A solenoid's armature has to hold a fuel valve open through a thin rod.

Take the armature's face nearest the valve as zero, positive away from the valve.
- Valve: flat, hardened, at -14.1 when open.
- Guide: 3.5 mm bore from -7 to -0.5.
- Armature: 3 mm bore, from 0 to 7.5. It must stay fixed on the rod, and its distance from the valve is held to 0.02 mm.
- Spring: 3.2 mm inside diameter, from 7.5 to a fixed seat at 15. It bears on the armature and needs guiding from inside.
- Travel: 0.8 mm toward the fixed seat.
- Force: 13.9 to 16.2 N, with a knock on the valve each stroke, 10⁹ times.
- Medium: petrol, up to 120 °C.
- Volume: 300,000 a year.

The length from valve to armature matters most, because it sets the magnet's gap. The rod therefore has a shoulder at zero that the armature is pressed against, and only the distance from that shoulder to the nose needs the 0.02 mm.

The front is 3.45 mm in diameter, with 0.05 mm of play in its guide. At the shoulder it steps down to 3.02 mm, a 0.02 mm press in the armature. Behind that a 2.8 mm tail reaches 11.5 mm and guides the spring with 0.2 mm a side. At full travel it is still 2.7 mm from the spring's fixed seat.

The diameters fall in one direction, so the armature slides on from the tail. The blank is cold-headed from 3.6 mm wire in 420 stainless, hardened to 52 HRC against the knocks, and ground.

CAD program (CadQuery, mm):

```python
"""Push rod."""

import cadquery as cq

PLAY = 0.05
PIN_PRESS = 0.02
EDGE = 0.3
CAGE_S = 11
CAGE_L = 9
DISC_T = 1.2
VALVE_LIFT = 0.6
SEAT_NOSE = 2
ROD_D, ROD_TAIL_D, ROD_TAIL_L, ARMATURE_S = 3.5, 3, 11.5, 31.5
ARMATURE_L = 7.5
SEAT_S = CAGE_S + CAGE_L - SEAT_NOSE
VALVE_S = SEAT_S - VALVE_LIFT - DISC_T

nose, seat, tail = VALVE_S + DISC_T - ARMATURE_S, ROD_TAIL_D + PIN_PRESS, ROD_TAIL_D - 0.2

result = (  # its tail guides the rod spring
    cq.Workplane("XZ")
    .polyline([
        (0, nose),
        ((ROD_D - PLAY) / 2, nose),
        ((ROD_D - PLAY) / 2, 0),
        (seat / 2, 0),
        (seat / 2, ARMATURE_L),
        (tail / 2, ARMATURE_L + 0.5),
        (tail / 2, ROD_TAIL_L),
        (0, ROD_TAIL_L),
    ])
    .close()
    .revolve(360, (0, 0, 0), (0, 1, 0))
    .faces("<Z or >Z")
    .edges()
    .chamfer(EDGE)
)
```
